An operator sweeps this suction mouth over leaf piles all day, holding it by a handle, with the tube leaning about 30 degrees from upright. A wire-reinforced hose of 254 mm bore slips over its upper end by 63 mm and is clamped there; the handle is held on the side that faces up by two M8 bolts in line with the tube, 80 mm apart, the upper one at least 40 mm below the hose, with a curved 3 mm doubler plate, 140 mm long, welded inside behind them. The handle can bring in 46 N m, the mouth scrapes over kerbs and wet ground, and 1,200 a year are needed.

The tube is 252 mm outside, 2 mm under the hose's bore, so the hose goes on by hand and the clamp draws it down.

The mouth is cut at 32 degrees, so that it lies flat on the ground when the tube leans as it is held. The cut also makes the mouth longer, 292 by 248 mm inside. The tube is 190 mm long on its axis. The handle's side is the long one, 269 mm, which gives both bolts room below the hose.

It is 2 mm S235, laser cut flat with its slanted edge and two 9 mm holes, then rolled and seam welded. A thicker shell would tire the operator. The doubler takes the handle's moment, and I expect about 150 MPa in the shell, still to be tested.

The model, in FreeCAD:

```python
"""Nozzle."""

import math

import FreeCAD as App
import Part
from FreeCAD import Vector

CLEAR = {4: 4.5, 6: 6.6, 8: 9, 10: 11}  # clearance holes
HOSE_D = 254
COLLAR_D = HOSE_D - 2
NOZZLE_SLANT = 32
NOZZLE_T = 2
NOZZLE_L = 190
HANDLE_BOLTS = (0, 80)

# the slanted rim rises and falls by this much, inside and outside alike
rim_z = COLLAR_D / 2 * math.tan(math.radians(NOZZLE_SLANT))


def skin(radius):
    """Cylindrical face from the slanted rim up to the flat end."""
    below = Part.makeBox(
        4 * COLLAR_D, 4 * COLLAR_D, 2 * COLLAR_D,
        Vector(-2 * COLLAR_D, -2 * COLLAR_D, -2 * COLLAR_D),
    )
    slant = math.degrees(math.atan2(rim_z, radius))
    below.rotate(Vector(0, 0, 0), Vector(0, 1, 0), -slant)
    form = Part.makeCylinder(radius, COLLAR_D + NOZZLE_L, Vector(0, 0, -COLLAR_D))
    form = form.cut(below)
    return [f for f in form.Faces if isinstance(f.Surface, Part.Cylinder)][0]


def ends(face):
    """Slanted and flat end edges of a skin."""
    edges = sorted(face.Edges, key=lambda e: e.BoundBox.ZMin)
    return edges[0], edges[-1]


outer = skin(COLLAR_D / 2)
inner = skin(COLLAR_D / 2 - NOZZLE_T)
outer_rim, outer_top = ends(outer)
inner_rim, inner_top = ends(inner)

rim = Part.makeRuledSurface(outer_rim, inner_rim)
top = Part.Face(Part.Wire([outer_top])).cut(Part.Face(Part.Wire([inner_top])))

wall = Part.makeCompound([outer, inner] + rim.Faces + top.Faces)
wall.sewShape()
wall = Part.makeSolid(wall)

handle_holes = [
    Part.makeCylinder(CLEAR[8] / 2, 20, Vector(-COLLAR_D / 2 - 10, 0, z), Vector(1, 0, 0))
    for z in HANDLE_BOLTS
]

result = wall.cut(Part.makeCompound(handle_holes))
Part.show(result)
```
